The ram carries the pressing force of an actuator from its nut carrier to the tool adapter: 50 kN, with 66 kN possible at the drive's peak. Zero is the adapter's shoulder; the carrier's shoulder lies 298 above it.

Both neighbours enter with the same spigot: a pilot 61.95 across and 12 long, then M60 x 2 from 16 to 28. The carrier's shoulder bears out to 77 across. The carrier's joint must not work loose.

Outside, the ram slides 200 mm at up to 150 mm/s through a bronze bush of 80.00 bore and a polyurethane scraper, in factory dust. Inside, a bronze bush 49.9 across turns at up to 900 rpm on the end of a fixed-height screw. It covers heights 36 to 260 as the ram moves. Our lathe takes 300 mm. Make 300 a year.

Two surfaces run on bronze and one of them meets dirt, so I want a hard skin on a tough core. 42CrMo4 hollow bar is turned, drilled out, induction-hardened, honed and ground true to its bore. Ground to 79.92 mm, it leaves room for chrome and a running fit in the 80 mm bush.

The 50 mm bore runs from 33 to 265, so the inner bush never leaves it. Both ends are alike: a 62 mm pilot bore 13 deep, thread to 29, then a 4 mm relief. Each step is 1 mm deeper than the spigot, so the shoulders meet first. At the carrier they press on a ring from 63 to 77 mm: 66,000 / 1,539 = 43 MPa.

Two M6 set screws, 7 mm from the upper end, lock the carrier's pilot. At 298 mm the piece just fits our lathe.

The part in FreeCAD (millimetres):

```python
"""Ram."""

from math import cos, radians, sin

import FreeCAD as App
import Part
from FreeCAD import Vector

EDGE = 0.5  # lead-in chamfer
RELIEF = 4  # width of a thread's relief groove
RAM_D = 80
RAM_L = 298
RAM_BORE = 50
RAM_GROUND = RAM_D - 0.08  # 80 f7 once it has its chrome
JOINT_THREAD = 60
JOINT_PILOT = 62
PILOT_L, SPIGOT_L, RAM_SET_SCREW = 12, 28, 7


def turned(profile):
    """A turned piece about Z, from the (diameter, z) corners of its half section."""
    points = [Vector(0, d / 2, z) for d, z in profile]
    face = Part.Face(Part.makePolygon(points + points[:1]))
    return face.revolve(Vector(0, 0, 0), Vector(0, 0, 1), 360)


def tapped(d, depth):
    """A countersunk tapped hole, down from z = 0."""
    mouth = d + 2 * EDGE
    over = 1  # the countersink runs on past the skin
    return turned([(0, -depth), (d, -depth), (d, (d - mouth) / 2), (mouth + 2 * over, over), (0, over)])


def polar(r, angle, z=0):
    return Vector(r * cos(radians(angle)), r * sin(radians(angle)), z)


def radial(angle, r, z):
    """A place on a round skin: its Z points outward."""
    return App.Placement(polar(r, angle, z), App.Rotation(Vector(0, 0, 1), polar(1, angle)))


RAM_END = [  # takes a neighbour's spigot; heights count from the ram's end
    (JOINT_PILOT + 2 * EDGE, 0),
    (JOINT_PILOT, EDGE),
    (JOINT_PILOT, PILOT_L + 1),
    (JOINT_THREAD, PILOT_L + 1),
    (JOINT_THREAD, SPIGOT_L + 1),
    (JOINT_THREAD + 1, SPIGOT_L + 1),
    (JOINT_THREAD + 1, SPIGOT_L + 1 + RELIEF),
    (RAM_BORE + 2 * EDGE, SPIGOT_L + 1 + RELIEF),
    (RAM_BORE, SPIGOT_L + 1 + RELIEF + EDGE),
]

outside = [
    (RAM_GROUND - 2 * EDGE, 0),
    (RAM_GROUND, EDGE),
    (RAM_GROUND, RAM_L - EDGE),
    (RAM_GROUND - 2 * EDGE, RAM_L),
]
inside = RAM_END + [(d, RAM_L - z) for d, z in reversed(RAM_END)]

ram = turned(outside + inside[::-1])
for a in (0, 180):
    place = radial(a, RAM_GROUND / 2, RAM_L - RAM_SET_SCREW)
    ram = ram.cut(tapped(6, 12).transformed(place.toMatrix()))

result = ram
Part.show(result)
```
